One nut has to press a valve's bonnet onto its body with up to 15 kN, tightened to 50 N·m. Take the top of the bonnet's flange, 25.7 mm across, as datum. Above it stands a 19.6 mm neck up to 4.2 mm, and the actuator, 22.2 mm across, begins at 5.5 mm. Below it, the stainless body has an M27 x 1 male thread from 6.1 to 13.7 mm down and a square shoulder at 15.7 mm, which must not be touched. The valve may be at most 32 mm wide here. A label 12.2 mm wide goes round the outside. The valve stands in a dry gas box, and 5,000 are built annually.

The nut is turned from 316 bar and silvered inside, since stainless on stainless would gall at 50 N·m. The flats are milled to 30.16 mm for a 1 3/16 inch spanner, and the corners are turned from 34.8 to 31.7 mm, inside the 32 mm limit.

A roof 3.5 mm thick bears on the flange. After chamfers the contact runs from 20.4 to 25.1 mm diameter, 168 mm², so 15 kN gives 89 MPa. The 19.8 mm opening clears the neck by 0.1 mm a side.

The skirt reaches 13.3 mm below the roof. That engages about 6 mm of full thread and stops 2.4 mm short of the body's shoulder, so all the load goes to the bonnet. A 2 mm relief under the roof lets the threading tool run out. The cornered part is 12.6 mm high and takes the label; above it the top is rounded at 2 mm.

The part in build123d (millimetres):

```python
"""Bonnet nut, upward from its open end; the top of the bonnet's flange is at z = CLAMP_ROOF."""

from build123d import *

BREAK = 0.3  # chamfer on plain edges
RELIEF = 2
RELIEF_OVER = 0.2
BOSS_THREAD = 27
CLAMP_AF, CLAMP_D, CLAMP_TOP_D, CLAMP_H, CLAMP_HEX_H, CLAMP_R = 30.16, 31.7, 30, 16.8, 12.6, 2
CLAMP_BORE = 19.8
CLAMP_ROOF = 13.3


def half_section(*corners):
    """The section of a turned piece, from (diameter, height) corners."""
    Polygon(*[(d / 2, z) for d, z in corners], align=None)


def rims(piece, *corners):
    """The round edges at the given (diameter, height) corners."""
    return [edge for edge in piece.edges().filter_by(GeomType.CIRCLE) for d, z in corners
            if abs(edge.radius - d / 2) < 0.001 and (edge.arc_center - Vector(0, 0, z)).length < 0.001]


relief_d, relief_z = BOSS_THREAD + RELIEF_OVER, CLAMP_ROOF - RELIEF
with BuildPart() as nut:
    with BuildSketch(Plane.XZ):
        half_section((BOSS_THREAD, 0), (CLAMP_D, 0), (CLAMP_D, CLAMP_HEX_H), (CLAMP_TOP_D, CLAMP_HEX_H + BREAK),
                     (CLAMP_TOP_D, CLAMP_H), (CLAMP_BORE, CLAMP_H), (CLAMP_BORE, CLAMP_ROOF),
                     (relief_d, CLAMP_ROOF), (relief_d, relief_z), (BOSS_THREAD, relief_z))
    revolve(axis=Axis.Z)
    fillet(rims(nut, (CLAMP_TOP_D, CLAMP_H)), CLAMP_R)
    chamfer(rims(nut, (BOSS_THREAD, 0), (CLAMP_D, 0), (CLAMP_BORE, CLAMP_ROOF)), BREAK)
    with BuildSketch():
        RegularPolygon(CLAMP_AF / 2, 6, major_radius=False)
    extrude(amount=CLAMP_H, mode=Mode.INTERSECT)

result = nut.part
```
